- One part for two places on a height gauge, tightened and loosened by finger and thumb alone.
- Place A locks a carriage on its bar. The screw goes through a 7 mm wall tapped M5 and presses a bronze strip that lies 1.2 mm beyond the wall. The carriage must then hold 27 N along the bar, with two rubbing faces at a friction of 0.15.
- Place B clamps a scriber. The screw goes through the 6.5 mm roof of a steel loop, tapped M5, and presses on an arm 1 mm below the roof. It needs at least 75 N. An upright stands 12.5 mm from the screw's axis.
- All distances are taken with the screw tight.
- Hands are oily, and the screws are turned many times a day.
- 4,000 a year, two to each gauge.

Place A asks for the most force: 27 / (2 x 0.15) = 90 N. A finger torque of 0.3 N·m on an M5 thread gives 0.3 / (0.2 x 0.005) = 300 N, which leaves a margin in both places.

The head is 17 mm across, so that torque takes 0.3 / 0.017 = 18 N each from finger and thumb. It is knurled for oily hands and 7 mm high. Beside the upright it leaves 12.5 - 8.5 = 4 mm.

The thread is 11 mm long. Tight, that leaves 2.8 mm under the head in place A and 3.5 mm in place B, so the head never lands before the tip does. One length therefore serves both.

Head and thread are turned in one piece from 303 stainless bar, which cuts freely and doesn't rust under the fingers. Stainless threads can gall on each other, so they get a trace of grease. The tip has a 0.5 mm chamfer, which helps it find the thread.

The part in build123d (millimetres):

```python
"""Thumb screw."""

from build123d import *

KNOB_D = 17
KNOB_H = 7
KNOB_EDGE = 0.8
THUMB_D = 5
THUMB_L = 11
STANDING = (Align.CENTER, Align.CENTER, Align.MIN)
length = THUMB_L

with BuildPart() as screw:
    with Locations((0, 0, length)):
        Cylinder(KNOB_D / 2, KNOB_H, align=STANDING)  # the knurl is drawn plain
    chamfer(screw.edges().filter_by(GeomType.CIRCLE), KNOB_EDGE)
    Cylinder(THUMB_D / 2, length, align=STANDING)
    chamfer(screw.edges().sort_by(Axis.Z)[0], 0.5)

result = screw.part
```
